- One of three compound gears in a mini servo; it sits directly above the motor, so no pin can come up from below.
- Measure from the underside of its wheel, z=0.
- Supports: two brass bushes, bore 1.5 H7, each 1 long, thrust faces at z=−0.05 and 3.5. The motor's pinion turns below the lower one, its top at z=−1.25. There is open room above the upper one, which comes down last with a cover.
- Input: 13-tooth pinion, module 0.2, shift +0.4, centres 6.5, z=−0.25 to 1.15.
- Output: 43-tooth wheel, module 0.25, shift −0.45, centres 6.5, z=1.2 to 3.2, needing 65 N at stall.
- Pressure angle 20°; about 725 rpm, greased.
- The shop's finest hob is module 0.3.
- Yearly need: 50,000.

With 6.5 centres, the output mesh has 52 teeth together, which leaves 9 for this pinion. Its root is then only 1.83 across. A 1.5 bore would leave 0.16 of steel under the teeth, so the pinion is solid and the gear turns on journals of its own.

The input side has 65 teeth at module 0.2, so the wheel gets 52. That is finer than the hobs reach. Wheel, pinion and journals are therefore one metal injection moulding in 16MnCr5, case-hardened, and the journals are ground to 1.485 afterwards.

The pinion lies nearer the upper bush, which takes about 42 N of its load, or 28 MPa on 1.5 × 1 of brass. The upper journal runs 0.3 past its bush with a long taper, because a cover has to find it blind during assembly. The wheel is 0.9 thick, enough for the 16 N at its rim.

CAD program (FreeCAD, mm):

```python
"""Second gear."""

from math import acos, cos, pi, radians, sin, tan
import FreeCAD as App
import Part
from FreeCAD import Vector

RUN = 0.015
LEAD_IN = 0.3


class Gear:
    def __init__(self, module, teeth, shift, tip_d, thinning, gap_first, z0, z1):
        self.module = module
        self.teeth = teeth
        self.shift = shift
        self.tip_d = tip_d
        self.thinning = thinning  # its share of the backlash
        self.gap_first = gap_first  # a gap, not a tooth, points to +x at mid travel
        self.z0 = z0  # underside and top of the teeth above the case bottom
        self.z1 = z1

    @property
    def root_d(self):
        return self.module * (self.teeth - 2 * DEDENDUM + 2 * self.shift)

    @property
    def face(self):
        return self.z1 - self.z0


PRESSURE_ANGLE = 20
DEDENDUM, ROOT_ROUND = 1.3, 0.3  # in modules: depth under the pitch line, height of the rounded root
SECOND_WHEEL = Gear(0.2, 52, -0.4, 10.64, 0.05, True, 20.4, 21.3)
SECOND_PINION = Gear(0.25, 9, 0.45, 2.93, 0, False, SECOND_WHEEL.z1, 23.75)
TOOTH_CHAMFER = 0.1
END_PLAY, END_FLOAT = 0.05, 0.2  # under each gear; in all, along each axis
PIN_D = 1.5
JOURNAL_D = PIN_D - RUN
JOURNAL_BUSH_L = 1
SECOND_THRUST_Z = (SECOND_WHEEL.z0 - END_PLAY, SECOND_PINION.z1 + END_FLOAT - END_PLAY)
JOURNAL_Z = (SECOND_WHEEL.z0 - JOURNAL_BUSH_L, SECOND_THRUST_Z[1] + JOURNAL_BUSH_L + LEAD_IN)  # ends of the second gear


def polar(r, angle, z):
    return Vector(r * cos(angle), r * sin(angle), z)


def spline(points):
    curve = Part.BSplineCurve()
    curve.interpolate(points)
    return curve.toShape()


def flank(gear):
    """(radius, angle from the tooth's middle) up one involute flank."""
    alpha = radians(PRESSURE_ANGLE)
    pitch_r = gear.module * gear.teeth / 2
    thickness = gear.module * (pi / 2 + 2 * gear.shift * tan(alpha)) - gear.thinning

    def half_angle(r):
        roll = acos(min(pitch_r * cos(alpha) / r, 1))
        return thickness / (2 * pitch_r) + tan(alpha) - alpha - tan(roll) + roll

    foot_r = gear.root_d / 2 + ROOT_ROUND * gear.module
    return [(r, half_angle(r)) for r in (foot_r + (gear.tip_d / 2 - foot_r) * k / 6 for k in range(7))]


def teeth(gear, z):
    """The plan of a spur gear at height z."""
    points = flank(gear)
    (foot_r, foot_a), (tip_r, tip_a), step = points[0], points[-1], 2 * pi / gear.teeth
    edges = []
    for a in ((k + gear.gap_first / 2) * step for k in range(gear.teeth)):
        edges += [
            spline([polar(r, a - half, z) for r, half in points]),
            Part.Arc(polar(tip_r, a - tip_a, z), polar(tip_r, a, z), polar(tip_r, a + tip_a, z)).toShape(),
            spline([polar(r, a + half, z) for r, half in reversed(points)]),
            Part.Arc(
                polar(foot_r, a + foot_a, z),
                polar(gear.root_d / 2, a + step / 2, z),
                polar(foot_r, a + step - foot_a, z),
            ).toShape(),
        ]
    return Part.Face(Part.Wire(edges))


def section(points):
    """A half section through (radius, z) points, to be revolved about z."""
    return Part.Face(Part.makePolygon([Vector(r, 0, z) for r, z in points + points[:1]]))


def revolved(face):
    return face.revolve(Vector(0, 0, 0), Vector(0, 0, 1), 360)


def pinion(gear, z):
    """Pinion teeth from z up, chamfered at the end that slides into mesh."""
    tip_r, top = gear.tip_d / 2, z + gear.face
    part = teeth(gear, z).extrude(Vector(0, 0, gear.face))
    chamfer = revolved(section([(tip_r - TOOTH_CHAMFER, top), (tip_r + TOOTH_CHAMFER, top), (tip_r + TOOTH_CHAMFER, top - 2 * TOOTH_CHAMFER)]))
    chamfer.rotate(Vector(0, 0, 0), Vector(0, 0, 1), 180 / gear.teeth)  # its seam in a gap, clear of the teeth
    return part.cut(chamfer)


def second_gear(journal_stock=0):
    """Wheel, solid pinion and both journals; z = 0 is the underside of the wheel."""
    r, (foot, top) = JOURNAL_D / 2 + journal_stock, (z - SECOND_WHEEL.z0 for z in JOURNAL_Z)
    wheel = teeth(SECOND_WHEEL, 0).extrude(Vector(0, 0, SECOND_WHEEL.face))
    tip_r = JOURNAL_D / 2 - TOOTH_CHAMFER
    journals = revolved(section([(0, foot), (tip_r, foot), (r, foot + TOOTH_CHAMFER), (r, top - LEAD_IN), (tip_r - TOOTH_CHAMFER, top), (0, top)]))
    gear = wheel.fuse(pinion(SECOND_PINION, SECOND_WHEEL.face)).removeSplitter()
    return gear.fuse(journals).removeSplitter()


result = second_gear()
Part.show(result)
```
